A colour camera looks out of the front of our cleaning robot, and ceiling lamps dazzle it. Give it a hood that looks like part of the body.

Datum: where the camera's axis leaves the painted front shell, on the middle line. The barrel is 14 mm across and stands 8.5 mm out, pointing straight ahead; its lens lies 1.5 mm behind the barrel's end. From there the shell leans back by about 22 mm in 100 mm of height, and curves back by about 20 mm at 100 mm to either side. The body's rim crosses the shell 98 mm above the datum.

Keep 45 degrees of view free above the axis. The hood may stand out up to 50 mm and be up to 320 mm wide. No fixings may show, and the shell has no holes besides the camera's. It gets wiped, and bumped by hands. Make 2,000 a year.

The hood's nose lies about 50 mm above the lens and some 20 mm ahead of it. That shades lamps overhead. The edge of the camera's hole limits the free view upward, to just over 45 degrees. From the nose a sloping roof runs back to the rim, and two flanks widen from roughly 155 mm at the foot to about 303 mm just under the rim, where 320 mm is allowed. They meet the shell at a shallow angle, so 6 mm more at the rear end of each would make the hood 335 mm wide, 15 mm too much. The ridges are rounded by 7 mm. A shallow recess lies across the front above the lens.

ABS is moulded and painted to match the shell. The wall is 4 mm, and the back is open and follows the shell's curve, so it pulls off its core straight. Where the flanks run out on the shell they end in a 1 mm land, since a feather edge would not fill and would chip.

It is bonded on, so no screws show. A 14.5 mm hole over the camera's barrel places it, but doesn't keep it from turning, and at mid-height the barrel reaches only 1.6 mm into the hole. So a jig must hold the hood's top edge in line with the shell's while the adhesive sets.

CAD program (CadQuery, mm):

```python
"""Brow: the camera's hood, a cover of its own on the front shell (the breast), placed by the camera's barrel.

The origin lies on the floor under the robot's drive axle, z is up and the robot drives toward -y; the brief's datum is at (0, -369.5, 750).
"""

import math
import cadquery as cq

WALL = 4
SHELL_R = WALL / 2
SEAM = -95  # the body is widest here, and its front and rear meet in a crease
HEM = 191  # lower edge of the shells
BREAST = [(HEM, -445, 312, 2, 0.07), (590, -399, 297, 2, 0.07), (933, -328, 250, 2, 0.07)]
BACK = [(HEM, 243, 312, 2.1, 0.03), (590, 221, 297, 2.1, 0.03), (933, 184, 250, 2.26, 0.025)]
TURNS = (0, 4, 9, 16, 26, 38, 51, 64, 77, 90, 103, 116, 129, 142, 154, 164, 171, 176, 180)
RIM_TILT = 17.8
RIM = cq.Plane(
    origin=(0, -87, 936),
    xDir=(1, 0, 0),
    normal=(0, -math.sin(math.radians(RIM_TILT)), math.cos(math.radians(RIM_TILT))),
)
RIM_T = 4
BROW_CAMERA_Z = 750
BROW_CAMERA_D = 14
BROW_LAND = 1  # the brow's flanks end so high over the breast instead of in a feather edge
Y, Z = cq.Vector(0, 1, 0), cq.Vector(0, 0, 1)


def outline(plane, *corners):
    """A closed wire through corners (u, v) or (u, v, radius)."""
    points = [cq.Vector(c[0], c[1]) for c in corners]
    path = cq.Workplane(plane)
    for k, (p, corner) in enumerate(zip(points, corners)):
        r = corner[2] if len(corner) > 2 else 0
        a, b = (points[k - 1] - p).normalized(), (points[(k + 1) % len(points)] - p).normalized()
        half = a.getAngle(b) / 2
        start = p + a * (r / math.tan(half))
        path = path.lineTo(start.x, start.y) if k else path.moveTo(start.x, start.y)
        if r:
            middle = p + (a + b).normalized() * (r / math.sin(half) - r)
            end = p + b * (r / math.tan(half))
            path = path.threePointArc((middle.x, middle.y), (end.x, end.y))
    return path.close()


def plan_at(plan, z):
    weights = [math.prod((z - other[0]) / (row[0] - other[0]) for other in plan if other is not row) for row in plan]
    return [sum(w * row[k] for w, row in zip(weights, plan)) for k in range(1, 5)]


def spot(plan, turn, z):
    """The point of a plan so many degrees round from the left crease, at the height z."""
    c, s = math.cos(math.radians(turn)), abs(math.sin(math.radians(turn)))
    end, half, n, lean = plan_at(plan, z)
    r = (abs(c) ** n + s ** n) ** (-1 / n)
    return cq.Vector(half * r * c * (1 - lean * r * s), SEAM + (end - SEAM) * r * s, z)


def ring(front, rear, z):
    """Points once round the body: along the back from the left crease, and home along the breast."""
    return [spot(rear, t, z) for t in TURNS] + [spot(front, t, z) for t in TURNS[-2:0:-1]]


def ring_wire(points):
    n = len(TURNS)
    halves = (points[:n], points[n - 1:] + points[:1])
    return cq.Wire.assembleEdges([cq.Edge.makeSpline(half, parameters=[t / 180 for t in TURNS]) for half in halves])


def sunk(rings, wall):
    """The same rings one wall further in; the first and the last move only sideways, and past the ends."""
    out = []
    for k, points in enumerate(rings):
        row = []
        for i, p in enumerate(points):
            before, after = p - points[i - 1], points[(i + 1) % len(points)] - p
            along = before * (after.Length / before.Length) + after * (before.Length / after.Length)
            along = Y * p.x if abs(p.y - SEAM) < 1e-6 else along
            a, b = [
                along.cross(rings[j + 1][i] - rings[j][i]).normalized()
                for j in (max(k - 1, 0), min(k, len(rings) - 2))
            ]
            if 0 < k < len(rings) - 1:
                row.append(p - (a + b) * (wall / (1 + a.dot(b))))
            else:
                flat = cq.Vector(a.x, a.y, 0)
                row.append(p - flat * (wall / flat.Length ** 2) + Z * (math.copysign(1, wall) * (2 if k else -2)))
        out.append(row)
    return out


def hull(wall=0):
    rings = [ring(BREAST, BACK, z) for z in (HEM, 400, 610, 820, 1030)]
    if wall:
        rings = sunk(rings, wall)
    return cq.Workplane(obj=cq.Solid.makeLoft([ring_wire(points) for points in rings]))


def brow(wall=0):
    """The camera brow: its profile turned about an axis parallel to the rim's and 46 in front of it, between two flaring flanks."""
    crown = outline(
        cq.Plane(origin=RIM.toWorldCoords((0, -46)), xDir=(1, 0, 0), normal=RIM.yDir * -1),
        (150, -140),
        (287 - wall, -140),
        (294 - wall, -31 - wall * 0.7, 9 - wall),
        (218, 2 - wall * 1.1),
        (150, 2 - wall * 1.1),
    ).revolve(180, (0, 0, 0), (0, -1, 0))
    sections = []
    for y, low, z, r in ((-412, 38, 738, 22), (-280, 136, 724, 34)):  # 142 would make the brow 335 wide
        u = low - wall * 1.3
        section = outline(
            cq.Plane(origin=(0, y, 0), xDir=(1, 0, 0), normal=(0, -1, 0)),
            (u, z + wall, r - wall),
            (u + 32, 895),
            (-u - 32, 895),
            (-u, z + wall, r - wall),
        )
        sections.append(section.val())
    flanks = cq.Workplane(obj=cq.Solid.makeLoft(sections, True))
    body = crown.intersect(flanks, clean=False).solids()
    crown_edges = [e for f in body.val().Faces() if f.geomType() in ("CONE", "TORUS") for e in f.Edges()]
    ridges = [
        e
        for e in body.val().Edges()
        if e.geomType() == "BSPLINE" and e.positionAt(0.5).y < -300 and any(e.isSame(c) for c in crown_edges)
    ]
    return body.newObject(ridges).fillet(7 - wall)


def brow_dish(wall=0):
    face = cq.Plane(origin=(0, -389, 778), xDir=(1, 0, 0), normal=(0, -0.92, -0.39))
    return (
        cq.Workplane(face)
        .workplane(offset=-5 - wall)
        .slot2D(62 + wall, 15 + wall)
        .workplane(offset=9 + wall)
        .slot2D(84 + 2 * wall, 37 + 2 * wall)
        .loft(ruled=True)
        .faces(cq.selectors.DirectionMinMaxSelector(face.zDir, False))
        .edges()
        .fillet(SHELL_R + wall)
    )


def brow_form():
    above_rim = cq.Workplane(RIM).workplane(offset=-RIM_T).rect(1800, 1800).extrude(900)
    return brow().cut(above_rim).cut(brow_dish())


def brow_room():
    """The room inside the brow, with a radius where the dish stands in it."""
    room = brow(WALL).cut(brow_dish(WALL), clean=False)
    mouth = [wire for face in room.faces("%CONE").vals() for wire in face.innerWires()]
    return room.newObject(mouth).edges().fillet(SHELL_R)


def brow_feather():
    """All that lies outside the brow's outline on the breast."""
    foot = hull(-BROW_LAND).faces("<Y").val().intersect(brow().val()).Faces()[0]
    footprint = cq.Solid.extrudeLinear(foot.moved(cq.Location((0, 100, 0))), cq.Vector(0, -250, 0))
    return (
        cq.Workplane("XY", origin=(0, -345, 800))
        .box(400, 150, 200)
        .cut(cq.Workplane(obj=footprint), clean=False)
    )


camera = cq.Workplane("XZ", origin=(0, -400, BROW_CAMERA_Z)).circle((BROW_CAMERA_D + 0.5) / 2).extrude(-40)

result = brow_form().cut(brow_room()).cut(hull()).cut(brow_feather()).cut(camera)
```
